- Lifts off a drone with both battery packs; the whole aircraft, 24.9 kg, is also carried by it, with two hands.
- Datum: body centre, z = 0 on the tray's underside, nose toward −y.
- Packs: two, one behind the other, 8.9 kg together, each up to 200 x 145 mm; sizes vary. Bent 8 mm rods with M4 ends fence them in. They lie on rubber pads, 1.5 mm thick.
- Body: rim 1 mm below. Rubber rests, 12 mm square, at x ±71, y −82, −22, 82 and 112. Pins with 10 mm collars and M4 threads at (±97, −107) and (±118, 64).
- Latches at (±103, −186) and (±151, 84) pull down with 55 N each on hooked keepers, held on the tray's top by three M3 screws each, and press the tray on rubber buffers under the keepers.
- GNSS receivers, 68 mm across, stand above at (±198, −96); the tray is lifted past them.
- A connector box, x −157 to −123, y −112 to 58, stands on top.
- Rain. 150 a year.

One flat plate can hold packs, latches and handles, so the handles are openings in the plate itself. Carried by two hands, each side lifts 122 N. Spread by the hand along the 89 mm long grip, 7.5 mm wide and 2.5 mm thick, this gives 122 x 89 / 8 = 1,360 N mm and about 170 MPa in its middle, which calls for 7075.

Elsewhere 2.5 mm is heavier than needed. Pockets from below leave a 0.8 mm skin between ribs, and solid metal stays over the rests, under the latches and round the screws. The top remains flat for the packs. Two of the pins' screws, at (±97, −107), lie under a 200 mm wide pack. Button heads, 2.2 mm high, would stand 0.7 mm above the pads there, so the pack would rest on steel, which can damage its cells. These two are therefore countersunk screws, M4 x 10, flush with the top, which leaves the pads' 1.5 mm for the plate's sag. The rear two lie outside the pack and keep button heads.

A countersunk head is 2.5 mm high, but only 1.5 mm of plate lies over a collar's recess. The pins' designer is therefore asked to countersink the mouths of their threads at 90°, 6.6 mm wide, so that the head bears on the tray alone. Without that it would meet the pin first, stand 1 mm proud and leave the tray loose.

The rods' screws run in 4.5 mm slots, so the fence moves to suit each make of pack. Shallow recesses locate the pins' collars. Beside the GNSS receivers the edge draws in to x ±155, 9 mm clear of them. Two holes drain the connector box.

Outline, slots and pockets are milled from sheet in one set-up, underside up. The two countersinks are then cut from the top in a drill press, with a piloted cutter and a depth stop. Edges are broken, since people grip them, and the plate is anodised.

CAD program (CadQuery, mm):

```python
"""Tray. With a handle on each side, slots for the guides and for webbing, and drains under the power box."""

import cadquery as cq

CLEAR = {2: 2.4, 3: 3.4, 4: 4.5, 5: 5.5, 6: 6.6}
CHEEK_ANGLE = 31
POSTS = [(s * x, y) for x, y in [(97, -107), (118, 64)] for s in (1, -1)]
TRAY_T = 2.5
TRAY_SKIN = 0.8
TRAY_EDGE = [(81, -200), (118, -177.5), (132, -163), (161, -132), (155, -120), (155, -54), (191.5, -54), (191.5, 50), (153, 50), (153, 133), (83, 203)]
HANDLE = (170.5, -2, 27, 89)  # middle and size of the opening
TRAY_BAYS = [(1.5, 60.5, -194, -141.5), (1.5, 60.5, -138.5, -88), (1.5, 76, -76, -28), (1.5, 76, -16, 24), (1.5, 76, 27, 76), (1.5, 60.5, 88, 126), (1.5, 60.5, 129, 197),
             (79, 133, -76, -34), (88, 130, -31, 10), (88, 130, 13, 55), (106, 137, -115, -88), (63.5, 88, -102, -88), (77, 126, 88, 123),
             (133, 152, -4, 33), (136, 152, -40, -16), (136, 150, -81, -58), (88, 109, 58, 75), (129, 148, 109, 123)]
TRAY_CORNER_BAYS = [[(72.5, -166), (118, -160), (153, -131), (146, -118), (72.5, -118)], [(72.5, 126), (151, 126), (72.5, 204.5)]]
GUIDE_SHORT = 133
GUIDE_LONG = 164
SLOT_W, STRAP_L = 4.5, 90
PIN_COLLAR = (10, 2)
PIN_SUNK = 1
PIN_HEAD = 9  # countersink for the M4 screws under the front pack
BOX_SCREWS, BOX_DRAINS = [(-143, -88), (-143, -10), (-143, 40)], [(-147, -98), (-147, 48)]
LATCH_FRONT = 212.5
LATCH_SHIFT = -7.5
LATCH_SIDE = 151
LATCH_Y = 84
KEEPER_SCREWS = [(-6, -18), (-12, 0), (-6, 18)]


def both_sides(points):
    """An outline from its +x half."""
    return points + [(-x, y) for x, y in points[::-1]]


def turned(angle):
    """A turn about z."""
    return cq.Location((0, 0, 0), (0, 0, 1), angle)


LATCHES = [turned(s * CHEEK_ANGLE - 90) * cq.Location((LATCH_FRONT, s * LATCH_SHIFT, 0)) for s in (1, -1)] + \
          [cq.Location((s * LATCH_SIDE, LATCH_Y, 0)) * turned(90 - 90 * s) for s in (1, -1)]
KEEPER_HOLES = [(latch * cq.Location((x, y, 0))).toTuple()[0][:2] for latch in LATCHES for x, y in KEEPER_SCREWS]

radii = [12, 12, 12, 6, 12, 9, 20, 20, 9, 12, 14]
bays = [[(x0, y0), (x1, y0), (x1, y1), (x0, y1)] for x0, x1, y0, y1 in TRAY_BAYS] + TRAY_CORNER_BAYS

# outline
corners = both_sides(TRAY_EDGE)
outline = cq.Sketch().polygon([*corners, corners[0]])
for (x, y), r in zip(corners, radii + radii[::-1]):
    outline = outline.vertices(cq.selectors.NearestToPointSelector((x, y, 0))).fillet(r).reset()
tray = cq.Workplane("XY").placeSketch(outline).extrude(TRAY_T)

# handles
handles = (
    cq.Workplane("XY")
    .pushPoints([(s * HANDLE[0], HANDLE[1]) for s in (1, -1)])
    .rect(*HANDLE[2:])
    .extrude(TRAY_T)
    .edges("|Z")
    .fillet(12.5)
)
tray = tray.cut(handles)

# slots
tray = (
    tray.pushPoints([(0, -GUIDE_LONG / 2), (0, GUIDE_LONG / 2)])
    .slot2D(STRAP_L, SLOT_W)
    .cutBlind(TRAY_T)
    .pushPoints([(sx * 101, sy * GUIDE_LONG / 2) for sx in (1, -1) for sy in (1, -1)])
    .slot2D(46, SLOT_W)
    .cutBlind(TRAY_T)
)
for x, y, length in ((GUIDE_SHORT / 2, -135, 58), (GUIDE_SHORT / 2, 160, 65), (GUIDE_LONG / 2, 18, 92)):
    tray = tray.pushPoints([(x, y), (-x, y)]).slot2D(length, SLOT_W, 90).cutBlind(TRAY_T)

# round holes
tray = (
    tray.pushPoints([(82.5, -144), (-82.5, -144)])
    .circle(2.5)
    .cutBlind(TRAY_T)
    .pushPoints(KEEPER_HOLES + BOX_SCREWS + BOX_DRAINS)
    .circle(CLEAR[3] / 2)
    .cutBlind(TRAY_T)
)

# bays, open at the bottom
for bay in bays:
    pocket = cq.Workplane("XY").polyline(bay).close().extrude(TRAY_T - TRAY_SKIN).edges("|Z").fillet(6.2)
    tray = tray.cut(pocket).cut(pocket.mirror("YZ"))

# posts
tray = tray.pushPoints(POSTS).circle((PIN_COLLAR[0] + 0.05) / 2).cutBlind(PIN_SUNK)
tray = (
    tray.faces(">Z")
    .workplane(origin=(0, 0, TRAY_T))
    .pushPoints(POSTS[:2])  # the front two; 90 degrees, and through to the collar's recess
    .cskHole(CLEAR[4], PIN_HEAD, 90)
    .pushPoints(POSTS[2:])
    .hole(CLEAR[4])
)

result = tray
```
